A conduit with the arm's cables leaves the turret of a robot through an M40 × 1.5 gland. The way through the casting is 66 mm across, which is too wide for the gland. Design the piece between them.

The casting offers a flat face 100 mm wide, centred on the way, with four M4 threads, 9 mm deep, on an 84 mm circle at 45° to the vertical. The gland has 8 mm of thread and a flange 63 mm across. Its locknut is 5 mm thick and 46 mm across flats, and sits on the inside.

The conduit tugs at the gland each time the shoulder moves, all day. Dust and splashes must stay out; sealing compound is allowed. Yearly need: 400.

The gland's thread sets the thickness. It is 8 mm long and the nut takes 5, so a 3 mm plate lets the nut engage over its full height. I use S235, laser cut, deburred and powder coated.

The plate is a disc of 94 mm on the 100 mm face. It overlaps the casting by 14 mm all round outside the 66 mm way, which is enough for sealing compound and screws. The centre hole is 40.4 mm, a free fit for the M40 thread.

Four 4.5 mm holes lie on the 84 mm circle. The heads of the M4 screws stay 7 mm clear of the gland's flange, so a key reaches them with the gland in place. The locknut measures 53 mm over its corners and passes the 66 mm way. Gland, plate and nut can therefore be tightened on the bench and fitted as one unit.

The model, in CadQuery:

```python
"""Gland plate."""

import cadquery as cq

CLEARANCE = {3: 3.4, 4: 4.5, 5: 5.5, 6: 6.6, 8: 9, 10: 11}
GLAND_PLATE_D, GLAND_PLATE_T, GLAND_PLATE_CIRCLE = 94, 3, 84

thickness = GLAND_PLATE_T

result = (
    cq.Workplane("XY")
    .circle(GLAND_PLATE_D / 2)
    .circle(40.4 / 2)
    .extrude(thickness)
    .faces(">Z")
    .workplane(origin=(0, 0, thickness))
    .polarArray(GLAND_PLATE_CIRCLE / 2, 45, 360, 4)
    .hole(CLEARANCE[4])
)
```
